- Four of these stand on a truck's deck, two beside each caster spring, and hold a plate above the spring.
- The plate's underside must sit 108 mm above the deck, which sets the spring's preload.
- An M8 bolt runs down each one's axis, from the plate into the deck. It is tightened to 10 kN.
- The spring pushes the plate up with at most 500 N, shared by two bolts.
- The spring's cap, 37 mm in diameter, moves up and down with its axis 34 mm from the bolt's.
- Indoors, near the floor. 1,200 a year.

The bolt's 10 kN is the real load; the spring's 250 N per bolt only relieves it slightly. A tube of 14 mm outside and 9 mm bore has 90 mm² of section, so it bears 10,000 / 90 = 111 N/mm². Mild steel S235 takes that with a factor of two.

The 9 mm bore lets an M8 bolt through freely. The outside leaves 34 − 18.5 − 7 = 8.5 mm to the moving cap.

The sleeve is simply sawn from tube to 107.95 mm and zinc-plated. Its length is the one size that matters, because both sleeves beside a spring must match for the plate to sit level. There are no threads or shoulders: the bolt does the fastening, and the square ends do the spacing.

The part in build123d (millimetres):

```python
"""Pressure sleeve."""

from build123d import *

T19 = 19.05
YOKE_Z = 268
RING_W = 20
RING_HUB_H = 5
SLEW_H = 22
SLEW_SINK = 2
SLEW_Z = YOKE_Z + RING_W + RING_HUB_H
DECK_Z = SLEW_Z + SLEW_H - SLEW_SINK
DECK_TOP = DECK_Z + T19
CASTER_TUBE_TOP = 338
CASTER_DROP = 8
CAP_T = 6
SPRING_L = 90
SPRING_SINK = 2
SPRING_Z = CASTER_TUBE_TOP + CASTER_DROP + CAP_T
PRESSURE_Z = SPRING_Z + SPRING_L - SPRING_SINK
outside = 14
bore = 9
length = PRESSURE_Z - DECK_TOP

with BuildPart() as piece:
    with BuildSketch():
        Circle(outside / 2)
        if bore:
            Circle(bore / 2, mode=Mode.SUBTRACT)
    extrude(amount=length)

result = piece.part
```
